We need the chassis of a pool cleaner, 10,000 a year, for chlorinated water, shaded by a shell. Datum: the machine's middle on the pool floor; x along the rollers, y travel, z up.

- Rollers: 100 across, at y ±157, z 50.
- Two filter baskets: floors at z 48, inlet spigots 223 x 19.4 at y ±80, drawing through the belly.
- Motor box: four feet at z 19, x −20 and 105, y ±26. Its 32 mm nose leaves at +x, z 75.
- Cable plug: 24 mm, +x, y −14, z 123. A clip at x 179 holds it against up to 100 N of pull: screws at y −33 and 5, z 123.
- Bearing plates at x ±179: screws at y ±72, z 42 and y ±104, z 97.
- Bridge plate: 344 x 100, at z 214, screwed through both side walls at y 0, z 209.
- Lid plungers: 10.4 mm, y ±147.5.
- Lid buttons: each turns on a 3 x 60 mm pin along x at y ±168, z 147, and needs a stop at y ±156, z 168. Their upright springs stand at x 13, y 150 and x −13, y −150. The shell's ribs grip the pins from above; the chassis must keep them from dropping out or sliding endways.
- Drain flaps: rubber, under the belly, held shut by the pump's suction; 4 mm studs at y −11, x ±28, ±50 and ±72.
- Handle axis at z 188: left, upright 8.5 mm pins at x −188.6; right, a 22 x 19.2 rubber block at x 187, moving in three 13.1 mm steps each way.

Lifting puts up to 200 N on one pivot. The shell leaves x ±195, y ±182. Trapped water must drain.

Nearly every unit bolts to this piece, so I make it one ABS injection moulding with walls of about 3 mm. Its ends lean outward above the rollers, which gives the baskets more room at the top.

Two ducts rise from the belly to z 48 and take the baskets' spigots, so the dirty water goes into the baskets, apart from a little that leaks past their unsealed seats and through the 0.5 mm gaps round the motor's nose and the cable plug. Two drains, 56 x 16 mm, empty the clean side when the robot is lifted.

The handle's pull arrives some 19 mm outside the wall. A pair of rails, 108 mm long, holds the rubber block on the right, and shorter forks hold the swivel pins on the left. Upright webs tie both to the wall, so that they act as brackets and not as thin shelves. Notches in the right rails set the block's steps.

Decks at z 140 cover the brushes and carry the plungers' posts. Bosses reach out to x ±179 for the bearing plates.

CAD program (build123d, mm):

```python
"""Tub."""

import math
from build123d import *

BOTH = (1, -1)
WALL, THIN, DRAFT, FINE_DRAFT = 3, 2.5, 1, 0.65
WALL_R, RIB_R = 1.5, 0.9  # inside corners of the mouldings: between walls, and at the roots of ribs and bosses
PILOT = {3.5: 2.7, 4.2: 3.3, 2.9: 2.3}  # cored holes for thread-forming screws
CLEAR = {3.5: 3.9, 4.2: 4.6, 4: 4.5, 6: 6.4}
SHELL_ROWS = [(81, 208, 187), (135, 203.5, 185), (188, 198, 179.5), (226, 192.5, 173.5)]  # z, half width, half length
SHELL_RADII = (2000, 1800, 41)  # in plan: sides, ends, corners
CROWN_Z = -436
PIN_D = 3
ROCKER_Y, ROCKER_Z, ROCKER_PIN_L, CHEEK_X = 168, 147, 60, 13
POST_Y, POST_D, POST_BORE, POST_Z, POST_FLOOR_Z = 147.5, 15.6, 11, 197, 165
STOP_Y, STOP_Z, HEEL_Y, HEEL_Z = 156, 168, 150, 160  # the button's stop, and the heel that rides on its upright spring
TUB_ROWS = [(16, 165.5, 100), (75, 166.5, 106), (121, 167.3, 133.3), (139, 167.6, 134), (224, 169, 133.2)]  # z, half width, half length
TUB_ROOM = [(19, 162.5, 97.2), (76, 163.5, 103.1), (122.5, 164.3, 130.3), (226, 166, 131.2)]
BELLY_Z, FLOOR_Z, TUB_R = TUB_ROWS[0][0], TUB_ROOM[0][0], 657.7
DECK_Z, DECK_W = 140, 320
INLET_Y, INLET_L, INLET_W = 80, 224, 20
DRAIN_X, DRAIN_Y, DRAIN, DRAIN_STUD_Y, DRAIN_STUD_X = 50, 4, (56, 16), -11, (-22, 0, 22)
SPINE_Z = 214
SPINE_W = 100
SPINE_SCREW_Z = 209
BASKET_ROWS = [(48, 150, 57, 96), (224, 157.8, 51.4, 125)]  # z, half length, inner and outer y
BASKET_Z = BASKET_ROWS[0][0]
STUD_D = 4
WEB_X = (179, 182)
SUPPORT_SCREWS = [(s * y, z) for s in BOTH for y, z in ((72, 42), (104, 97))]
DRIVE_Z = 75
BOX_LEGS = [(x, s * 26) for x in (-20, 105) for s in BOTH]
PILOT_D = 32
CABLE_Y = -14
CABLE_Z = 123
CABLE_PLUG = (24, 5.3, 24.8)
CLIP_REACH = 19
PIVOT_Z = 188
JOURNAL_X = (181.6, 193.2)
SLEEVE_D = 15.6
SLEEVE_X = 171.6
SLEEVE_STOP_GAP = 0.6
SWIVEL_X, SWIVEL_PIN, RAIL_GAP, RAIL_X = 188.6, 8.5, 18.6, 192
TOOTH_D = 5
TOOTH_Z = 8
FORK_W, RAIL_L, GUSSET_Y, GUSSET_H = 30, 108, (13.7, 33, 52.7), 12
SKEW = 6
SKEW_STEP = 2
SKEW_SET = -4
ALONG_X = Plane.YZ  # sketches in (y, z)
ALONG_Y = Plane(origin=(0, 0, 0), x_dir=(-1, 0, 0), z_dir=(0, 1, 0))  # sketches in (-x, z)


def tan(degrees):
    return math.tan(math.radians(degrees))


def boss(d, start, end, spots=((0, 0),), draft=DRAFT, plane=Plane.XY):
    """Round posts along the plane's normal, d across at start and drawing in toward end."""
    h, tip = abs(end - start), d / 2 - abs(end - start) * tan(draft)
    seats = [Plane(plane.from_local_coords((u, v, start)), x_dir=plane.x_dir, z_dir=plane.z_dir * (end - start)) for u, v in spots]
    return [Solid.make_cone(d / 2, tip, h, seat) if draft else Solid.make_cylinder(d / 2, h, seat) for seat in seats]


def rounded(w, h, r):
    """A rectangle with round corners, or a slot where they meet."""
    with BuildSketch() as outline:
        if not r:
            Rectangle(w, h)
        elif 2 * r < min(w, h) - 0.01:
            RectangleRounded(w, h, r)
        else:
            SlotOverall(max(w, h), min(w, h), rotation=90 * (h > w))
    return outline.face()


def drawn(face, start, end, draft):
    """A face on z = 0 drawn from start to end, narrowing by the draft."""
    way = Vector(0, 0, end - start)
    face = Pos(0, 0, start) * (face if face.normal_at().dot(way) > 0 else -face)
    return Solid.extrude_taper(face, way, draft) if draft else Solid.extrude(face, way)


def pad(w, h, start, end, spots=((0, 0),), r=0, draft=DRAFT, plane=Plane.XY):
    """Ribs, lugs and pockets along the plane's normal, w x h at start and drawing in toward end."""
    d = abs(end - start) * tan(draft)
    if draft < 0:
        return pad(w - 2 * d, h - 2 * d, end, start, spots, r and r - d, -draft, plane)
    if r or not draft:
        solid = drawn(rounded(w, h, r), start, end, draft)
    else:
        way = math.copysign(1, end - start)
        solid = Solid.make_wedge(w, abs(end - start), h, d, d, w - d, h - d, Plane((-w / 2, way * h / 2, start), x_dir=(1, 0, 0), z_dir=(0, -way, 0)))
    return [plane.location * Pos(u, v) * solid for u, v in spots]


def prism(corners, start, end, plane=Plane.XY):
    """A polygon drawn out along the plane's normal."""
    face = Face(Wire.make_polygon([plane.from_local_coords((u, v, start)) for u, v in corners]))
    return Solid.extrude(face, plane.z_dir * (end - start))


def inside_corners(part, least=30):
    """The edges along which two faces of the part meet in a hollow corner, turning by more than the least angle."""
    sides, corners = {}, []
    for face in part.faces():
        for edge in face.edges():
            sides.setdefault(edge, []).append((face.normal_at(edge @ 0.5), edge % 0.5))
    for edge, ((normal, way), *others) in sides.items():
        if any(normal.cross(other).dot(way) < 0 and normal.get_angle(other) > least for other, _ in others):
            corners.append(edge)
    return ShapeList(corners)


def twice(*solids):
    """The solids, and the same half a turn round z."""
    return [*solids, *(Rot(0, 0, 180) * s for s in solids)]


def crown(r):
    """All that lies under the crown of radius r."""
    return Solid.make_cylinder(r, 600, Plane((-300, 0, CROWN_Z), x_dir=(0, 0, -1), z_dir=(1, 0, 0)))


def plan(z, a, b, radii, inset):
    """The body's outline at height z: four long arcs, a and b from the middle, and four corner arcs."""
    side, end, corner = radii
    p, q = Vector(a - side, 0), Vector(0, b - end)
    span, rp, rq = (q - p).length, side - corner, end - corner
    along, way = (rp ** 2 - rq ** 2 + span ** 2) / (2 * span), (q - p).normalized()
    centre = p + way * along + Vector(-way.Y, way.X) * math.sqrt(rp ** 2 - along ** 2)
    u, v = (centre - p).normalized(), (centre - q).normalized()
    first, middle, last = (centre + w * (corner - inset) for w in (u, (u + v).normalized(), v))
    quarter = [(a - inset, 0), (first.X, first.Y), (middle.X, middle.Y), (last.X, last.Y)]
    half = quarter + [(0, b - inset)] + [(-x, y) for x, y in quarter[:0:-1]]
    ring = [(s * x, s * y, z) for s in BOTH for x, y in half]
    return Wire([Edge.make_three_point_arc(ring[k - 1], ring[k], ring[k + 1]) for k in range(0, 16, 2)])


def hopper(rows, r):
    """A body through rows (z, half length, first y, last y), with its upright corners rounded."""
    with BuildPart() as body:
        add(prism([(y0, z) for z, _, y0, _ in rows] + [(y1, z) for z, _, _, y1 in rows[::-1]], -200, 200, ALONG_X))
        add(prism([(x, z) for z, x, *_ in rows] + [(-x, z) for z, x, *_ in rows[::-1]], -200, 200, ALONG_Y), mode=Mode.INTERSECT)
        fillet([edge for edge in body.edges() if edge.bounding_box().size.Z > 1], r)
    return body.part


def tub_body(rows, r):
    """The tub's ends follow the rows; its sides are flat, with their draft, and its floor is rounded into both."""
    (z0, x0, _), (z1, x1, _) = rows[0], rows[-1]
    with BuildPart() as body:
        add(hopper([(z, x0 + (x1 - x0) * (z - z0) / (z1 - z0), -y, y) for z, _, y in rows], r))
        fillet(body.faces().sort_by(Axis.Z)[0].edges(), r - WALL + WALL_R)
    return body.part


def skewed_y(x, skew=SKEW_SET):
    """Where the handle's axis passes x."""
    return (x + SWIVEL_X) * tan(skew)


CLIP_SCREWS = [(CABLE_Y + s * CLIP_REACH, CABLE_Z) for s in BOTH]


def tub_side_holes(side, reach=200):
    start, end = side * 160, side * reach
    holes = boss(PILOT[4.2], side * 167.5, end, SUPPORT_SCREWS, 0, ALONG_X) + boss(CLEAR[3.5], start, end, [(0, SPINE_SCREW_Z)], 0, ALONG_X)
    if side > 0:
        holes += boss(PILOT_D + 1, start, end, [(0, DRIVE_Z)], 0, ALONG_X) + boss(CABLE_PLUG[0] + 1, start, end, [(CABLE_Y, CABLE_Z)], 0, ALONG_X)
        holes += boss(PILOT[4.2], 168, end, CLIP_SCREWS, 0, ALONG_X)
    return holes


posts, root = [(0, s * POST_Y) for s in BOTH], 166.5
with BuildPart() as decks:  # mudguards over the brushes
    add(Solid.extrude(Face(plan(DECK_Z - WALL, *SHELL_ROWS[1][1:], SHELL_RADII, WALL + 1)), (0, 0, WALL)))
    add(pad(DECK_W, 400, 0, 200, draft=0), mode=Mode.INTERSECT)
with BuildPart() as gussets:  # they carry the robot's weight from the rails into the walls
    outer = RAIL_GAP / 2 + 2
    with BuildSketch(Plane.XZ):
        with Locations((0, PIVOT_Z)):
            half = [(root + 4, outer + GUSSET_H), (RAIL_X - 2, outer + 2.5), (RAIL_X - 2, -outer - 2.5), (root + 4, -outer - GUSSET_H)]
            Polygon(*half, *[(-x, -z) for x, z in half], align=None)
    extrude(amount=RAIL_L, both=True)
    beside_block = [(s * y, PIVOT_Z + k * (outer + GUSSET_H / 2 - 0.5)) for y in GUSSET_Y[:-1] for s in BOTH for k in BOTH]
    webs = pad(2.6, GUSSET_H + 1, root, RAIL_X, beside_block, draft=FINE_DRAFT, plane=ALONG_X)
    for side, y in ((1, GUSSET_Y[-1]), (-1, GUSSET_Y[0])):
        webs += pad(2.6, 2 * (outer + GUSSET_H), side * root, side * RAIL_X, [(s * y, PIVOT_Z) for s in BOTH], draft=FINE_DRAFT, plane=ALONG_X)
    add(Compound(webs), mode=Mode.INTERSECT)
with BuildPart() as rails:  # +x: the skew block's track; -x: forks for the swivel
    for k in BOTH:
        z = PIVOT_Z + k * (RAIL_GAP / 2 + 1.4)
        add(pad(RAIL_L, 3.1, root, RAIL_X, [(0, z)], draft=FINE_DRAFT, plane=ALONG_X))
        add(pad(FORK_W, 3.1, -root, -RAIL_X, [(0, z)], draft=FINE_DRAFT, plane=ALONG_X))
notches = [(skewed_y(sum(JOURNAL_X) / 2, skew), PIVOT_Z + k * TOOTH_Z) for skew in range(-SKEW, SKEW + 1, SKEW_STEP) for k in BOTH]
with BuildPart() as tub:
    add(tub_body(TUB_ROWS, 6))
    add(crown(TUB_R), mode=Mode.INTERSECT)
    add(pad(400, SPINE_W + 0.4, SPINE_Z, 230, draft=-DRAFT), mode=Mode.SUBTRACT)
    add(decks.part)
    add(boss(9.4, root - 2, WEB_X[0], CLIP_SCREWS, plane=ALONG_X))
    for s in BOTH:
        add(boss(9.4, s * (root - 2), s * WEB_X[0], SUPPORT_SCREWS, plane=ALONG_X))
    add(tub_body(TUB_ROOM, 3), mode=Mode.SUBTRACT)
    add(pad(INLET_L + 5.6, INLET_W + 5.4, FLOOR_Z, BASKET_Z, [(0, s * INLET_Y) for s in BOTH], 5.6, FINE_DRAFT))
    fillet([edge for edge in inside_corners(tub.part) if edge.length > 2 * WALL], WALL_R)
    add([*rails.solids(), *gussets.solids()])
    add(pad(THIN, SLEEVE_D - 2, -root, SLEEVE_STOP_GAP - SLEEVE_X, [(0, PIVOT_Z)], THIN / 2, plane=ALONG_X))  # a stop: the handle's left pivot sleeve can slide no further inward
    fillet(inside_corners(tub.part).filter_by_position(Axis.Z, DECK_Z + WALL, SPINE_Z - 1), RIB_R)
    for k in BOTH:
        z, fork = PIVOT_Z + k * (RAIL_GAP / 2 + 1.4), SWIVEL_PIN + 0.3
        add(pad(40 + fork, fork, z - 3, z + 3, [(-SWIVEL_X - 20, 0)], fork / 2, 0), mode=Mode.SUBTRACT)
    add(boss(TOOTH_D + 0.4, RAIL_X, JOURNAL_X[0] - 6, notches, FINE_DRAFT, ALONG_X), mode=Mode.SUBTRACT)
    add(pad(INLET_L + 0.6, INLET_W + 0.6, BELLY_Z, BASKET_Z, [(0, s * INLET_Y) for s in BOTH], 3.3, FINE_DRAFT), mode=Mode.SUBTRACT)
    add(boss(POST_D + 0.6, DECK_Z, POST_Z, posts, FINE_DRAFT))
    add(twice(*pad(8, 4, DECK_Z, STOP_Z + 6, [(0, STOP_Y - 1.75)], draft=FINE_DRAFT)))  # the button's stop
    add(twice(*boss(4.8, DECK_Z, HEEL_Z - 3, [(CHEEK_X, HEEL_Y)])))  # its spring stands on this peg
    add(twice(*pad(2.5, 6, DECK_Z, ROCKER_Z - PIN_D / 2 - 0.1, [(s * (ROCKER_PIN_L / 2 - 1.8), ROCKER_Y) for s in BOTH])))
    add(twice(*pad(2.8, 6, DECK_Z, ROCKER_Z + 3, [(s * (ROCKER_PIN_L / 2 + 1.6), ROCKER_Y) for s in BOTH])))  # end stops of the button's pin
    add(boss(POST_BORE + 0.3, POST_Z, POST_FLOOR_Z, posts, FINE_DRAFT) + boss(POST_BORE, DECK_Z - WALL, POST_FLOOR_Z - THIN, posts), mode=Mode.SUBTRACT)
    add(boss(CLEAR[3.5], DECK_Z, POST_Z, posts, 0), mode=Mode.SUBTRACT)
    with BuildSketch(Plane.XY.offset(BELLY_Z)):  # drains, their flaps' stud holes and the motor box's screws
        for s in BOTH:
            with Locations((s * DRAIN_X, DRAIN_Y)):
                RectangleRounded(*DRAIN, 4)
            with Locations(*[(s * DRAIN_X + x, DRAIN_STUD_Y) for x in DRAIN_STUD_X]):
                Circle(STUD_D / 2)
        with Locations(*BOX_LEGS):
            Circle(CLEAR[4.2] / 2)
    extrude(amount=WALL, mode=Mode.SUBTRACT)
    add(tub_side_holes(1) + tub_side_holes(-1), mode=Mode.SUBTRACT)

result = tub.part
```
